The return current of a welding positioner, up to 500 A at welding voltage, leaves through a 20 mm copper stud that must stay insulated from the earthed 12 mm steel plate it passes. The plate's hole is 28.4 mm; on the inner side a 40 mm collar of the stud bears toward the plate, on the outer side a 37 mm washer under an M20 nut, and the nut's pull has to reach the plate through the insulation, of which one piece is put in from each side. Metal dust settles here and the stud runs warm; at two a machine, 120 pieces are needed a year.

Insulation that is also clamped must not creep much when warm, which rules out soft plastics. Phenolic laminate is stiff, and turns from rod without a mould.

Each piece is a flanged sleeve. The sleeve is 28 mm across and 5.5 mm long, so two of them fill 11 of the plate's 12 mm. In a full 12 mm they stay 1 mm apart, and the nut's pull goes through the flanges into the plate. But rolled 12 mm plate may be 0.5 mm thin, and at 11.5 mm a pair of 5.8 mm sleeves would meet 0.1 mm too soon and leave the flanges loose. The 5.5 mm sleeve keeps 0.5 mm between the two even there. The 20.5 mm bore leaves a wall of 3.75 mm round the stud.

The flange is 50 mm across and 3 mm thick. It stands 5 mm beyond the collar, so dust has to bridge 5 + 3 = 8 mm of surface before it joins collar and plate. Both sides use the same piece.

The part in build123d (millimetres):

```python
"""Stud insulator."""

import math
from build123d import *

INSULATOR_L = 5.5  # two stay 0.5 apart in 12 mm plate that is 0.5 thin
STUD_D = 20
STUD_BUSH_D, STUD_BUSH_FLANGE_D, STUD_BUSH_FLANGE = 28, 50, 3


def section(points):
    """Half section of a round piece, from (radius, z) points."""
    with BuildSketch(Plane.XZ) as sketch:
        Polygon(*points, align=None)
    return sketch.sketch


def stepped(z, steps, edge=1, bore=False):
    """(radius, z) points along a row of (diameter, end) steps that starts at z. Outer corners are chamfered by edge."""
    way, r = -1 if bore else 1, steps[0][0] / 2
    points = [(r - way * edge, z), (r, z + edge)]
    for (d, end), (onward, _) in zip(steps, steps[1:]):
        a, b = d / 2, onward / 2
        c = min(edge, abs(b - a))
        corner = [(a, end), (b - way * c, end), (b, end + c)] if way * (b - a) > 0 else [(a, end - c), (a - way * c, end), (b, end)]
        points += corner
    r, end = steps[-1][0] / 2, steps[-1][1]
    points += [(r, end - edge), (r - way * edge, end)]
    return [p for k, p in enumerate(points) if k == 0 or math.dist(p, points[k - 1]) > 1e-6]


def turned(outside, inside=None):
    """Half section between an outside and an inside profile."""
    return section(outside + (inside or [(0, outside[0][1]), (0, outside[-1][1])])[::-1])


STUD_BUSH = stepped(-INSULATOR_L, [(STUD_BUSH_D, 0), (STUD_BUSH_FLANGE_D, STUD_BUSH_FLANGE)], 0.5), stepped(-INSULATOR_L, [(STUD_D + 0.5, STUD_BUSH_FLANGE)], 0.5, True)

with BuildPart() as bush:
    revolve(turned(*STUD_BUSH), Axis.Z)

result = bush.part
```
